The front of a circuit breaker has a small window that must show green while the contacts are open. The green part rides on the red contact carrier. Datum: the carrier's pivot, with heights from the carrier's outer face.

- The window lies 4.5 to 7.1 mm below the pivot, at heights −2.8 to 1.9 mm. The inner face of its wall is 14.6 mm in front of the pivot.
- The carrier is 3 mm thick. Its edge has a radius of 13.2 mm up to 15° below forward, but a boss of 2.2 mm radius round the stud reaches out to 13.27 mm.
- A red rim, radius 13.2 to 14.3 mm, ends 32.3° below forward and moves up about 18° on closing.
- The fastening stud is 10.5 mm forward and 3.5 mm down. Its collar is 2.6 mm in diameter and 1.7 mm long, under a 3.8 mm head.
- The latch's stop, a post of 2.2 mm diameter, is 6.48 mm forward and 0.7 mm down. It rises 5.9 mm from the carrier's outer face.
- A lever sweeps 4.6 mm above the carrier, and the end of a link 3.45 mm above it.

The only loads are the jolts of switching. Please allow for 300,000 a year.

Green has to fill the window with the contacts open and leave it when they close. I mould the part in green PBT, so the colour cannot wear off and damp air hardly changes its size.

Its face is a curved strip of 14.3 mm outer radius and 1.1 mm thickness, which continues the red rim. Projected straight back onto this face, the window spans about 18° to 30° below forward. The strip runs from 15° to 32°, so it overlaps by at least 2° at each end. It is 5.7 mm wide across the window's 4.7 mm.

The carrier's 13.2 mm edge cannot stop the flag from turning on its single stud. The boss stands 0.07 mm proud of that edge, and the play round the stud's collar gives only 0.05 mm, so a strip of 13.2 mm inner radius would not seat. A hollow round the boss, even with only 0.05 mm of air, would leave less than 0.01 mm of seat above the stud, and the flag could turn one way. Beside the carrier I therefore step the strip's inner side back to 13.37 mm. That leaves 0.1 mm of air at the boss and a strip 0.93 mm thick.

A web 1.7 mm thick, as long as the stud's collar, leads to a 2.7 mm hole. From there an arm reaches back to a 2.4 mm eye round the latch's stop, a 2.2 mm post on the carrier, 4.9 mm from the stud. The play in both holes lets the flag turn by less than 2° either way. This moves the strip's ends by less than 0.2 mm, and the strip overlaps the window by about 0.5 mm. The stud's head holds it flat on the carrier.

The part in OpenSCAD (millimetres):

```openscad
// Flag. The origin is on the pivot's axis, X forward and Y up; the carrier's outer face lies at z = -0.9.

$fn = 96;

DRAFT = 0.6;
PLAY = 0.1;
HUB_R = 2.2;
CARRIER_Z = [-3.9, -0.9];
FLAG_R = 14.3;
FLAG_T = 1.1;
FLAG_TOP = 1.8;
FLAG_ARC = [-32, -15];
FLAG_PIN = [10.5, -3.5];
COLLAR_D = 2.6;
COLLAR_L = 1.7;  // the stud is pressed home on its collar; the web is as thick as the collar is long
STUD_HOLE = COLLAR_D + PLAY;
STEP_R = norm(FLAG_PIN) + HUB_R + PLAY;  // beside the carrier the strip clears the boss round the stud
LATCH_STOP = [6.48, -0.7];  // the carrier's post, which keeps the flag from turning
LATCH_STOP_R = 1.1;
EYE_R = 2;

eps = 0.01;
low = CARRIER_Z[0];
high = CARRIER_Z[1];

function polar(radius, angle) = radius * [cos(angle), sin(angle)];

// A part of a ring about the origin.
module sector(inner, outer, start, end, steps = 28) {
    angles = [for (i = [0:steps]) start + (end - start) * i / steps];
    polygon(concat(
        [for (a = angles) polar(outer, a)],
        [for (i = [steps:-1:0]) polar(inner, angles[i])]
    ));
}

// The space on the +y side of the x axis, its wall leaning in by the draft above and below z = 0.
module drafted_side(up, down) {
    lean = tan(DRAFT);
    rotate([90, 0, 90])
        linear_extrude(FLAG_R + 1)
            polygon([
                [0, 0],
                [lean * (down + eps), -down - eps],
                [FLAG_R, -down - eps],
                [FLAG_R, up + eps],
                [lean * (up + eps), up + eps]
            ]);
}

// A part of a ring, widest at z = 0, its sides leaning in by the draft towards both ends.
module drafted_sector(inner, outer, start, end, up, down) {
    lean = tan(DRAFT);
    intersection() {
        rotate_extrude($fn = 360)
            polygon([
                [inner, 0],
                [inner + lean * down, -down],
                [outer - lean * down, -down],
                [outer, 0],
                [outer - lean * up, up],
                [inner + lean * up, up]
            ]);
        rotate([0, 0, start]) drafted_side(up, down);
        rotate([0, 0, end]) mirror([0, 1, 0]) drafted_side(up, down);
    }
}

module flag() {
    translate([0, 0, high]) {
        difference() {
            drafted_sector(FLAG_R - FLAG_T, FLAG_R, FLAG_ARC[0], FLAG_ARC[1], FLAG_TOP - high, high - low);
            translate([0, 0, low - high - eps])
                cylinder(h = high - low + eps, r1 = STEP_R + tan(DRAFT) * (high - low + eps), r2 = STEP_R, $fn = 360);
        }
        linear_extrude(COLLAR_L)
            difference() {
                union() {
                    sector(10.5, FLAG_R - 0.5, FLAG_ARC[0] + 2, FLAG_ARC[1] - 1);
                    translate(FLAG_PIN) circle(HUB_R);
                    hull() {  // arm with the eye
                        translate(FLAG_PIN) circle(STUD_HOLE / 2);
                        translate(LATCH_STOP) circle(EYE_R);
                    }
                }
                translate(FLAG_PIN) circle(STUD_HOLE / 2);
                translate(LATCH_STOP) circle(LATCH_STOP_R + PLAY);
            }
    }
}

flag();
```
